This part joins the gear of an exoskeleton's hip or knee to the leg plate, inside the output bearing. At a hip that plate is fixed to the pelvis, at a knee to the shank. Heights are from the plate's boss, which touches the bearing.

- Bearing: crossed rollers, 60 mm bore, 13 wide, from 0 to 13 mm. Its inner ring is about 75 mm across and must be clamped, whatever its width within tolerance.
- Leg plate, below: centring bore 24 mm, eight M5 screws on a 48 mm circle, and a 4 mm dowel on that circle, midway between two screws.
- Gear's flexible cup, above: seat at 17 mm, centring bore 24 mm, nine M4 screws and six 3 mm spring pins, all on a 32 mm circle. The pins are 10 mm long, go through the cup's 4 mm floor, and fill two of every three gaps between the screws.
- A 5 mm rod, which carries the joint's angle magnet, is bonded on the axis.
- Torque: 110 N m at peak, 180 when the brake holds.
- The gear needs true running. 200 a year.

Everything that must run true is round and on one axis, so the hub is turned, with bearing seat, pilot and rod bore in one chucking. The seat is 59.99 mm, a centring fit in the ring.

A 68 mm shoulder rests on the ring's upper side. The body below it is 12.8 mm long in a 13 mm bearing, so the M5 screws pull the ring tight between shoulder and leg plate. The drawing must hold this 12.8 mm to +0/-0.1 mm: at a general tolerance of ±0.2 mm the body could fill the bearing, and the ring would be loose. A 3 mm high pilot at each end centres plate and gear.

Six blind pin holes, 6 mm deep, take the gear's torque: 180 N m / (6 × 16 mm) = 1,875 N a pin, or 104 MPa on 3 × 6 mm of metal. That, and the threads, call for 7075. The pins sit midway between M4 threads, with 2.1 mm of metal between. Both screw circles are tapped right through.

The model, in CadQuery:

```python
"""Output hub. The leg plate's boss lies at Z = 3, so heights here are 3 mm more than in the brief."""

import math
import cadquery as cq

SLIP = 0.04
PRESS = 0.03
LEAD_IN = 0.5
CENTRING = 0.01
ROLLER_BORE = 60
ROLLER_Z = (3, 16)
DRAW = 0.2
SHOULDER_D = 68
HUB_Z, HUB_PILOT_D, PILOT = (ROLLER_Z[0] + DRAW, 20), 24, 3
CUP_BOSS = 4
ROD_PIN = 5
DOWEL_D = 4
CUP_CIRCLE = 32
CUP_PIN = (3, 10)


def polar(r, angle):
    return (r * math.cos(math.radians(angle)), r * math.sin(math.radians(angle)))


def circle_of(pitch_d, count, first=0):
    return [polar(pitch_d / 2, first + k * 360 / count) for k in range(count)]


OUTPUT_HOLES, DOWEL_AT = circle_of(48, 8, 22.5), (0, 24)
CUP_HOLES = circle_of(CUP_CIRCLE, 9, 10)
CUP_PINS = circle_of(CUP_CIRCLE, 3, 30) + circle_of(CUP_CIRCLE, 3, 70)

BORE_R = ROD_PIN / 2
LOWER_PILOT_R = (HUB_PILOT_D - SLIP) / 2
UPPER_PILOT_R = (HUB_PILOT_D - CENTRING) / 2
ROLLER_R = (ROLLER_BORE - CENTRING) / 2
SHOULDER_R = SHOULDER_D / 2
BOTTOM, TOP = HUB_Z[0] - PILOT, HUB_Z[1] + PILOT
HUB_PROFILE = [
    (BORE_R, BOTTOM),
    (LOWER_PILOT_R - LEAD_IN, BOTTOM), (LOWER_PILOT_R, BOTTOM + LEAD_IN),
    (LOWER_PILOT_R, HUB_Z[0]),
    (ROLLER_R - LEAD_IN, HUB_Z[0]), (ROLLER_R, HUB_Z[0] + LEAD_IN),
    (ROLLER_R, ROLLER_Z[1]),
    (SHOULDER_R, ROLLER_Z[1]),
    (SHOULDER_R, HUB_Z[1] - LEAD_IN), (SHOULDER_R - LEAD_IN, HUB_Z[1]),
    (UPPER_PILOT_R, HUB_Z[1]),
    (UPPER_PILOT_R, TOP - LEAD_IN), (UPPER_PILOT_R - LEAD_IN, TOP),
    (BORE_R + LEAD_IN, TOP), (BORE_R, TOP - LEAD_IN),
]

shoulder = cq.Workplane("XY", origin=(0, 0, HUB_Z[1]))

result = (
    cq.Workplane("XZ")
    .polyline(HUB_PROFILE).close()
    .revolve(360, (0, 0, 0), (0, 1, 0))
    .copyWorkplane(shoulder).pushPoints(OUTPUT_HOLES).hole(5)
    .copyWorkplane(shoulder).pushPoints(CUP_HOLES).hole(4)
    .copyWorkplane(shoulder).pushPoints([DOWEL_AT]).hole(DOWEL_D - PRESS)
    .copyWorkplane(shoulder).pushPoints(CUP_PINS).hole(CUP_PIN[0], CUP_PIN[1] - CUP_BOSS)
)
```
